Two recesses in one hollow leg of a vibration isolation table lead an air tube of 6 mm and a mains cord down to the floor, and this part forms the sides and back of one recess; 300 are needed a year. The leg's wall is 3 mm thick, with a slot 12 mm wide from its lower edge up to 509 mm, and the recess must be 16 mm deep from the leg's outer face and make up for the steel that the slot removes. Inside the leg, a nut plate begins 10 mm to one side of the slot's centreline, a swinging pendulum may take all the room within 55 mm of the leg's axis, which is 20 mm from the wall's inner face, and the base plate leaves an opening 17 mm wide and 15.5 mm deep against the wall.

The recess has the same section all the way, so a length of steel channel does the job, sawn square and welded behind the slot with its open side to the wall.

- **Width:** 12 mm inside, so its sides line up with the slot's edges. With 2 mm walls it is 16 mm outside, which leaves 2 mm to the nut plate and 0.5 mm each side in the base plate.
- **Depth:** 13 mm inside plus the 3 mm wall gives the 16 mm. The back stands 15 mm from the wall, 5 mm short of the pendulum's room.
- **Length:** 514 mm, so it runs 5 mm past the slot's upper end onto whole wall.

The slot takes 12 x 3 = 36 mm² out of the leg's section. The channel puts back 16 x 15 - 12 x 13 = 84 mm² and closes the tube again.

CAD program (OpenSCAD, mm):

```openscad
// Groove liner. Channel welded behind a slot in the leg: it makes a groove of it, and closes the tube's section again.

$fn = 96;

leg_bottom = 6;
sheet = 3;
groove_w = 12;
groove_depth = 16;
groove_top = 515;
liner_t = 2;
liner_over = 5;
liner_w = groove_w + 2 * liner_t;
liner_h = groove_depth - sheet + liner_t;
liner_l = groove_top + liner_over - leg_bottom;

linear_extrude(liner_l)
    difference() {
        translate([-liner_w / 2, 0])
            square([liner_w, liner_h]);
        translate([-groove_w / 2, liner_t])
            square([groove_w, liner_h]);
    }
```
